Inboard half of an 80 mm mecanum wheel for a classroom robot. z = 0 is the wheel's middle, outboard positive.
- Nine barrel-shaped rollers, 35.4 mm long, 15 mm across in the middle and 11.7 mm at the ends of their 31 mm treads, centred on a 32.5 mm radius from 0 degrees on, their axes 45 degrees to the axle. The outboard end leans anticlockwise, seen from outboard. They swell 0.25 mm in length.
- Each turns on a steel pin 2.5 x 43 mm, from 22.1 mm inboard to 20.9 mm outboard of the roller's middle. Pins must stand unaided while rollers are slid on.
- A hexagon coupling stem, tapering from 6.7 mm across flats to 6.4 mm at its tip, enters from z = -13.7 and ends at z = 3.6. A 2.5 mm screw clamps it from outboard.
- The outer half meets this one at z = 0, with an 11.75 mm bore, a 4 x 3.15 mm slot at 40 degrees, 2.9 mm screws at 0, 120 and 240 degrees and a gate mark at 180 degrees, all at 14 mm radius.
- Load 9 N, torque 0.078 N m, reversing.
- The plate must clear the floor when the wheel leans 1.5 degrees.
- 6,000 a year; side cores unwelcome.

Holding slanted pins without side cores sets the form. Each seat is a keyhole open along the axle: a 2.475 mm bore, 4 mm deep, behind a 2.25 mm throat. The bore wraps more than half of the pin and grips it, while the mould's blade strips out through the throat. ABS has enough give for that.

Nine lobes carry the seats. Their thrust faces stand square to the pins, 18.1 mm from the roller's middle, which leaves 0.4 mm for swelling and scatter. The lobes reach about 39 mm radius, so a 1.5 degree lean still leaves half a millimetre to the floor.

The hub is an 11.6 mm spigot that centres the outer half. Its hexagon socket has six crush ribs on three flats, which take up play in both directions, and a 2 mm end wall for the clamping screw. A 3 mm peg at 40 degrees clocks the outer half. With a half of the wrong hand, the screw holes miss.

The model, in CadQuery:

```python
"""Right-hand inner plate."""

from math import acos, atan2, cos, degrees, radians, sin, tan
import cadquery as cq

rollers = 9
roller_angle = 45
roller_circle = 32.5
core_l = 35.4
pin_d = 2.5
roller_play = 0.4  # at each end: the mouldings' scatter, and 0.25 in all that the nylon swells
pin_seat, pin_press, pin_slot, pin_lead_in = 4, 0.025, 2.25, 0.3  # its keyhole in the inner plate: depth, interference, throat and mouth
thrust_z = core_l / 2 + roller_play  # the lobes' faces that the roller runs between
pin_foot = -thrust_z - pin_seat
face_z, tooth_z = 18.5, 9.5
rim_r, rim_draft, rim_round, rim_inner_round = 35.4, 3, 1.2, 0.8
lobe_circle, lobe_r, lobe_angle, lobe_blend, lobe_crown = 34.5, 4.5, 24, 3, 5  # the tips stay a millimetre inside the treads
valley = [(24.8, 40, face_z), (37.4, 22, face_z), (35, 35.5, 13.5), (35, 46.5, face_z)]  # radius, angle, z: apex, ridge, floor, ridge
pocket_from, pocket_side, pocket_mouth, pocket_round, tooth_round = 25.8, 6.2, -1.8, 2, 3
recess_r, recess_chamfer, recess_round, drum_wall = 22, 2.3, 2, 2.4
hollow = [(24.5, 15.6), (30.6, 13.2), (31.4, tooth_z)]  # radius, z: cored out behind the ring
floor_t, drum_draft = drum_wall, 1
socket_round = 0.8
hub_d, hub_z0, hub_z1, hub_end_t, hub_hole = 11.6, -13.5, 5.6, 2, 3
screws_per_wheel = 3
screw_circle = 14
screw_hole = 3.2
peg_d = 3
peg_angle = 40
gate_angle, gate_relief_d, gate_relief_h = 180, 5, 0.7
fit_play, lead_in, least_draft, root_round = 0.15, 0.4, 0.5, 0.8
rib_r, rib_crush, rib_ramp, rib_pitch = 0.5, 0.04, 1.5, 2.4
coupling_head = 10
coupling_l = 27.3
coupling_af = 6.7
coupling_z = hub_z1 - hub_end_t - coupling_l


def polar(radius, angle, z=0):
    return cq.Vector(radius * cos(radians(angle)), radius * sin(radians(angle)), z)


def lean(length, angle):
    return length * tan(radians(angle))


def turned(*points):
    """A solid of revolution about z, from (radius, z) points."""
    return cq.Workplane("XZ").polyline(points).close().revolve(360, (0, 0, 0), (0, 1, 0))


def around(shape, count=rollers, start=0):
    """Copies of a shape, turned about z."""
    return cq.Workplane().polarArray(0, start, 360, count).eachpoint(lambda place: shape.moved(place))


def wedge(apex, *others):
    """A three-sided cutter from an apex through three points, and on past them."""
    corners = [apex, *(apex + (point - apex) * 2 for point in others)]
    sides = [corners[:i] + corners[i + 1:] for i in range(4)]
    faces = [cq.Face.makeFromWires(cq.Wire.makePolygon(side, close=True)) for side in sides]
    return cq.Solid.makeSolid(cq.Shell.makeShell(faces))


def edges_at(body, z):
    """The edges that lie level at that height."""
    return body.edges().filter(
        lambda edge: all(abs(point.z - z) < 0.001 for point in (edge.startPoint(), edge.Center(), edge.endPoint()))
    )


def crush_rib(length):
    """A round rib along z. Its point lies in the socket's wall, so it rises as a ramp."""
    return turned((0, 0), (rib_r, rib_ramp), (rib_r, length), (0, length))


def roller_seat():
    return cq.Location((roller_circle, 0, 0), (1, 0, 0), -roller_angle)


def seat_point(y, z):
    """Where a point of the roller's own frame lies in the wheel."""
    return (roller_seat() * cq.Location((0, y, z))).toTuple()[0]


def roller_pocket():
    """The room for one roller's end: a thrust face square to the pin, and a wall along the barrel."""
    _, y, z = seat_point(-pocket_side, thrust_z)
    fall = z - tooth_z
    return (
        cq.Workplane("YZ", origin=(pocket_from, 0, 0))
        .polyline([(y, z), (2 * pocket_mouth - y, tooth_z - fall), (y + lean(2 * fall, 90 - roller_angle), tooth_z - fall)])
        .close()
        .extrude(lobe_circle + 2 * lobe_r - pocket_from)
        .edges("|X").edges(">Z").fillet(pocket_round)
    )


def pin_keyhole():
    """The inner plate's seat, which wraps more than half of the pin. Pressed down to its floor, the pin stands by itself and takes its roller.
    The throat opens along the axle, so the mould needs no slide: its blade strips out through it."""
    bore, mouth = (pin_d - pin_press) / 2, -thrust_z
    wall, floor = seat_point(-bore, pin_foot)[1], seat_point(0, pin_foot)[2]
    throat = cq.Sketch().rect(pin_slot, 2 * pin_seat).vertices().fillet(socket_round)
    reach = (
        cq.Workplane(origin=(0, -2 * pin_seat, pin_foot))
        .box(pin_seat, 2 * pin_seat, pin_seat + lead_in, centered=(True, False, False))
    )
    pin = turned(
        (0, pin_foot), (bore, pin_foot), (bore, mouth - pin_lead_in),
        (bore + pin_lead_in + lead_in, mouth + lead_in), (0, mouth + lead_in),
    )
    return (
        cq.Workplane(origin=(roller_circle, wall + pin_seat, floor))
        .placeSketch(throat)
        .extrude(2 * pin_seat, taper=-least_draft)
        .intersect(reach.val().moved(roller_seat()))
        .union(pin.val().moved(roller_seat()))
    )


def rim_edges(body, side):
    """Where the drafted rim meets the faces that look outward (1) or toward the rollers (-1)."""
    faces = body.faces().vals()
    rim = [edge for face in faces if 0.01 < face.normalAt().z < 0.1 for edge in face.Edges()]
    return [
        edge
        for face in faces if side * face.normalAt().z > 0.3
        for edge in face.Edges() if any(edge.isSame(other) for other in rim)
    ]


def lobed_ring():
    """Nine lobes on a disc, blended into it and drafted all round."""
    height = face_z - tooth_z
    draw = lean(height, rim_draft)
    blend_circle, blend_reach = rim_r + lobe_blend, lobe_r + lobe_blend
    spread = degrees(acos((blend_circle**2 + lobe_circle**2 - blend_reach**2) / (2 * blend_circle * lobe_circle)))
    blends = [lobe_angle - spread, lobe_angle + spread]
    across = polar(blend_circle, spread)
    lobe_half = degrees(atan2(across.y, across.x - lobe_circle))

    # the web between the disc's centre, the lobe's and those of its two blends
    corners = [polar(0, 0), polar(blend_circle, blends[0]), polar(lobe_circle, lobe_angle), polar(blend_circle, blends[1])]
    sector = (
        cq.Workplane(origin=(0, 0, tooth_z))
        .polyline([(corner.x, corner.y) for corner in corners]).close()
        .extrude(height)
    )
    for angle in blends:
        blend = cq.Solid.makeCone(lobe_blend, lobe_blend + draw, height)
        sector = sector.cut(blend.moved(cq.Location(polar(blend_circle, angle, tooth_z), cq.Vector(0, 0, 1), angle)))

    # the lobe's tip and the stretch of rim up to the next lobe
    tip = cq.Solid.makeCone(lobe_r, lobe_r - draw, height, angleDegrees=2 * lobe_half)
    rim = cq.Solid.makeCone(rim_r, rim_r - draw, height, angleDegrees=360 / rollers - 2 * spread)
    sector = (
        sector
        .union(tip.moved(cq.Location(polar(lobe_circle, lobe_angle, tooth_z), cq.Vector(0, 0, 1), lobe_angle - lobe_half)))
        .union(rim.moved(cq.Location(cq.Vector(0, 0, tooth_z), cq.Vector(0, 0, 1), blends[1])))
    )
    return around(sector.val()).combine()


def lobed_drum():
    """What both plates of a right-hand wheel share: nine lobes and valleys on a ring, the drum and its floor."""
    crowning = cq.Workplane().circle(lobe_circle + lobe_crown).extrude(face_z).faces(">Z").edges().fillet(lobe_crown)
    drum = lobed_ring().intersect(crowning)
    drum = drum.cut(around(wedge(*[polar(*point) for point in valley])))
    ridges = edges_at(drum, face_z).edges("%LINE").vals()
    drum = drum.newObject([*ridges, *rim_edges(drum, 1)]).fillet(rim_round)

    # behind the ring: the hollow, the drum and the pockets
    drum_r, drum_top = hollow[0]
    drum = drum.cut(turned((0, tooth_z), (0, drum_top), *hollow))
    drum = drum.cut(around(roller_pocket().val()))
    drum = drum.edges("%LINE").edges("<Z").fillet(tooth_round)
    drum = drum.newObject(rim_edges(drum, -1)).fillet(rim_inner_round)
    drum = drum.union(turned((0, 0), (drum_r - lean(drum_top, drum_draft), 0), (drum_r, drum_top), (0, drum_top)))

    # the recess and the screw holes in its floor
    mouth = face_z - recess_chamfer
    section = (
        cq.Sketch()
        .polygon([
            (0, floor_t), (recess_r - lean(mouth - floor_t, drum_draft), floor_t),
            (recess_r, mouth), (recess_r + recess_chamfer, face_z), (0, face_z), (0, floor_t),
        ])
        .vertices(cq.selectors.NearestToPointSelector((recess_r, floor_t, 0))).fillet(root_round)
        .reset()
        .vertices(cq.selectors.NearestToPointSelector((recess_r, mouth, 0))).fillet(recess_round)
        .reset()
    )
    recess = cq.Workplane("XZ").placeSketch(section).revolve(360, (0, 0, 0), (0, 1, 0))
    screws = cq.Workplane().polarArray(screw_circle, 0, 360, screws_per_wheel).circle(screw_hole / 2).extrude(floor_t)
    return drum.cut(recess).cut(screws)


def make_right_inner_plate():
    hub_r, socket_z = hub_d / 2, hub_z1 - hub_end_t
    plate = lobed_drum().rotate((0, 0, 0), (1, 0, 0), 180)
    plate = plate.cut(around(pin_keyhole().val()))

    # the hub and its socket
    plate = plate.union(turned(
        (0, hub_z0), (hub_r - lean(-hub_z0, drum_draft), hub_z0), (hub_r, -floor_t),
        (hub_r, floor_t / 2), (hub_r - lead_in, hub_z1), (0, hub_z1),
    ))
    plate = (
        edges_at(plate, -floor_t)
        .filter(lambda edge: edge.geomType() == "CIRCLE" and abs(edge.radius() - hub_r) < 0.001)
        .fillet(root_round)
    )
    socket = (
        cq.Workplane(origin=(0, 0, hub_z0))
        .polygon(6, (coupling_af + fit_play) / cos(radians(30)))
        .extrude(socket_z - hub_z0, taper=least_draft)
    )
    plate = plate.cut(socket)
    plate = edges_at(plate, hub_z0).edges("%LINE").chamfer(lead_in)
    stem = coupling_af / 2 - lean(hub_z0 - coupling_z - coupling_head, least_draft)
    rib = crush_rib(hub_z1 - hub_end_t / 2 - hub_z0).val()
    rib_seat = cq.Location((stem - rib_crush + rib_r, 0, hub_z0), (0, 1, 0), -least_draft)
    for y in (-rib_pitch / 2, rib_pitch / 2):
        plate = plate.union(around(rib.moved(rib_seat * cq.Location((0, y, 0))), 3, 30))
    plate = plate.cut(cq.Workplane(origin=(0, 0, socket_z)).circle(hub_hole / 2).extrude(hub_end_t))

    # clocks the outer plate; with one of the other hand the screw holes miss
    peg = turned((0, 0), (peg_d / 2, 0), (peg_d / 2, floor_t - lead_in), (peg_d / 2 - lead_in, floor_t), (0, floor_t))
    plate = plate.union(peg.translate(polar(screw_circle, peg_angle)))

    # room for the outer plate's gate mark
    gate_relief = turned(
        (0, -gate_relief_h), (gate_relief_d / 2 - gate_relief_h, -gate_relief_h), (gate_relief_d / 2, 0), (0, 0)
    )
    return plate.cut(gate_relief.translate(polar(screw_circle, gate_angle)))


result = make_right_inner_plate()
```
